Behind each plug-in outlet of a busbar length, 32,000 a year, this part holds five bars of 4 x 25 mm apart at up to 75 °C, and through short circuits of 9.35 kA peak, with a support every 250 mm, every second one turned over about the y axis, as the outlets alternate between the housing's two faces. Measured from the outlet's centre on the bars' middle plane, with x along the run and z outward, the bars stand at y = -34.5, -11.5, 11.5, 34.5 and 57.5 mm, and the housing's inner faces at z = ±30 and y = ±67. At z = 28 it carries a sliding shutter, whose 3 mm spring pushes back at (20, -19), and an outlet plate with a 67.6 x 133 mm flange and 3 mm studs at (±31, ±46). Contact jaws need 22 x 9 mm of passage at x = 3 over every bar; a guide blade, 4.2 x 14 mm, enters at (-17, 46) down to z = -16, and nothing dropped in there may reach the bars.

It has to insulate and stay stiff at 75 °C right beside live metal, so I mould it in flame-retardant, glass-filled PBT; 32,000 a year pay for the tool.

A 2.5 mm deck carries shutter and plate. Under it two combs, 3 mm thick and 43 mm apart, run down to the housing's far face, so the closed housing holds the part. Their slots are open at the far end and narrow from 5.2 to 4.3 mm, which guides the bars in and leaves little play. The slots' roots, at z = 12.5, stop the bars on one side only; those of the next support, turned over, stop them on the other. The two combs share the fault force: 0.0000002 x 9,350² / 0.023 x 0.25 = 190 N, for a 9.35 kA peak and supports 250 mm apart.

Barriers 1.8 mm thick hang beside the live jaws. The blade gets a closed well, with its floor 1 mm beyond the tip, so its opening doesn't lead to the bars. The well is 17.6 mm wide outside and fits the 19 mm between neutral and earth. Low ridges at the deck's ends locate the plate's flange, and a small tang holds the spring.

The part in FreeCAD (millimetres):

```python
"""Bar support. The guide blade enters a blind well, so that its slot doesn't open into the bars' chamber."""

import math

import FreeCAD as App
import Part
from FreeCAD import Vector

DRAFT = 0.6
SIDES = (-1, 1)
HALF_H = 31
SHEET = 1
INSIDE = HALF_H - SHEET
PITCH = 23
BAR_T = 4
BAR_H = 25
POLES = [(n - 1.5) * PITCH for n in range(5)]  # L1, L2, L3, N, PE
LIVE = POLES[:4]
WALL = 2
DECK = 28
DECK_T = 2.5
SUPPORT_L = 72
SUPPORT_W = 133
JAW_X, SLOT_L, SLOT_W = 3, 22, 9
BLADE_X, BLADE_Y, BLADE_T, BLADE_W, BLADE_L = -17, 46, 4.2, 14, 52
STAKE_D, PLATE_STAKES = 3, [(31 * a, 46 * b) for a in SIDES for b in SIDES]
SHUTTER_T = 3
SPRING_X = 20
SPRING_Y = -19
SPRING_D = 3
BOX_Z = 36


def pad(length, width, z0, z1, at=((0, 0),), taper=DRAFT):
    """Moulded blocks or pockets that narrow from z0 to z1."""
    height = abs(z1 - z0)
    inset = height * math.tan(math.radians(taper))
    x, y = length / 2, width / 2
    block = Part.makeWedge(-x, 0, -y, -y + inset, -x + inset, x, height, y, y - inset, x - inset)
    block.rotate(Vector(0, 0, 0), Vector(1, 0, 0), 90 if z1 > z0 else -90)
    return [block.translated(Vector(px, py, z0)) for px, py in at]


def rounded_plate(length, width, z0, z1, r):
    """A drafted plate with conical corners, r at z0."""
    plate = pad(length, width, z0, z1)[0]
    height = z1 - z0
    r_top = r - height * math.tan(math.radians(DRAFT))
    x, y = length / 2 - r, width / 2 - r
    up = Vector(0, 0, 1)
    for px, py, turn in ((x, y, 0), (-x, y, 90), (-x, -y, 180), (x, -y, 270)):
        centre = Vector(px, py, z0)
        corner = Part.makeBox(2 * r, 2 * r, height, centre)
        corner.rotate(centre, up, turn)
        cone = Part.makeCone(r, r_top, height, centre, up, 90)
        cone.rotate(centre, up, turn)
        plate = plate.cut(corner).fuse(cone)
    return plate.removeSplitter()


def blend(part, z, r=0.8):
    """Rounds the inside corners where the ribs and the well meet the plate's underside."""
    edges = []
    for edge in part.Edges:
        c = edge.CenterOfMass
        if abs(c.z - z) < 0.01 and abs(c.x) < SUPPORT_L / 2 - 1 and abs(c.y) < SUPPORT_W / 2 - 0.5:
            edges.append(edge)
    return part.makeFillet(r, edges)


BLADE_SLOT, AT_BLADE = (BLADE_T + 0.8, BLADE_W + 0.6), [(BLADE_X, BLADE_Y)]


def jaw_slots(z0, z1):
    slots = []
    for slot in pad(SLOT_L, SLOT_W, z0, z1, [(JAW_X, y) for y in POLES], taper=0):
        slots.append(slot.makeFillet(0.5, [e for e in slot.Edges if e.BoundBox.ZLength > 1]))
    return slots


under, floor = DECK - DECK_T, BOX_Z - BLADE_L - 1

combs = pad(3, SUPPORT_W - 2, under, -INSIDE, [(21.5 * s, 0) for s in SIDES])
bar_slots = pad(60, BAR_T + 1.2, -INSIDE, BAR_H / 2, [(0, y) for y in POLES])
combs = [comb.cut(bar_slots) for comb in combs]
barriers = pad(43, 1.8, under, 0, [(0, y - PITCH / 2) for y in LIVE])  # barriers between the jaws
well = pad(BLADE_SLOT[0] + 4, BLADE_SLOT[1] + 3, under, floor - WALL, AT_BLADE)
plate = rounded_plate(SUPPORT_L, SUPPORT_W, under, INSIDE, r=1)
part = plate.multiFuse(combs + barriers + well).removeSplitter()
part = blend(part, under)
part = part.cut(pad(SUPPORT_L - 2 * WALL, SUPPORT_W, DECK, INSIDE, taper=0))
tang = pad(SPRING_D, 3, DECK, DECK + SHUTTER_T, [(SPRING_X, SPRING_Y - 1.5)], taper=0)  # spring tang
part = part.fuse(tang).removeSplitter()
part = part.cut(jaw_slots(under, DECK))
part = part.cut(pad(*BLADE_SLOT, DECK, floor, AT_BLADE))
part = part.cut([Part.makeCylinder((STAKE_D + 0.2) / 2, DECK_T, Vector(x, y, under)) for x, y in PLATE_STAKES])

result = part.removeSplitter()
Part.show(result)
```
